Carrying 32 A from a wire clamp to a fixed contact, this conductor lies in a plastic slot 9.1 mm wide, entered from the contactor's end. Along the pole, measured from the contactor's middle, a 5 mm contact tip sits on its front face at 11.5, the housing has a 3.4 mm hole behind it at 19.3, and a steel clamp box with a 6.8 mm wide inside surrounds it from 26.3 to 35.5. The box presses the wire on its rear face with an M5 screw at 30.5, and passes the screw's full 3 N m into this part as a twist about the screw's axis; 1.2 million are made a year.

Current asks for copper; the torque decides its temper and thickness. The box turns the strap's tongue in its own plane. At 6 mm wide and 3 thick, the tongue sees at most 3000 / (3 x 6²/6) = 167 MPa. Hard-rolled strip bears that, while soft copper would bend. The tips must therefore be brazed locally, so that the strip keeps its hardness.

The body is 8.8 mm wide, which fills the slot and hands the torque to the housing. It narrows to the tongue at 26 mm, just before the box. An M3 thread at 19.3 mm takes a screw from behind, so the strap cannot slide out with the wire. The smallest section, beside that thread, is 5.8 x 3 = 17.4 mm², or 1.8 A/mm².

The part is flat, so it is pierced, tapped and blanked in one die, then tumbled.

The model, in CadQuery:

```python
"""Fixed strap."""

import cadquery as cq

STRAP_T = 3
STRAP_W = 8.8
STRAP_Y = (8, 35)
TONGUE_W, TONGUE_Y, ANCHOR_Y = 6, 26, 19.3  # the tongue reaches into the box; a screw from behind anchors the strap
STRAP_SCREW = dict(d=3, pitch=0.5, length=5, head=5.6, height=2.4, cross=3, deep=1.4, slot=0)


def mirrored(half):
    """The whole outline from its corners (x, y, radius) on the +x side."""
    return half + [(-x, y, r) for x, y, r in reversed(half)]


def blank(outline, t):
    """A flat stamping."""
    body = cq.Workplane("XY").polyline([corner[:2] for corner in outline]).close().extrude(t)
    for x, y, r in outline:
        if r:
            body = body.edges(cq.selectors.NearestToPointSelector((x, y, t / 2))).fillet(r)
    return body


STRAP_OUTLINE = mirrored([(STRAP_W / 2, STRAP_Y[0], 1.5), (STRAP_W / 2, TONGUE_Y, 0.5), (TONGUE_W / 2, TONGUE_Y, 0.6), (TONGUE_W / 2, STRAP_Y[1], 1.5)])

strap = (
    blank(STRAP_OUTLINE, STRAP_T)
    .faces(">Z")
    .workplane(origin=(0, ANCHOR_Y, STRAP_T))
    .hole(STRAP_SCREW["d"])
)

result = strap
```
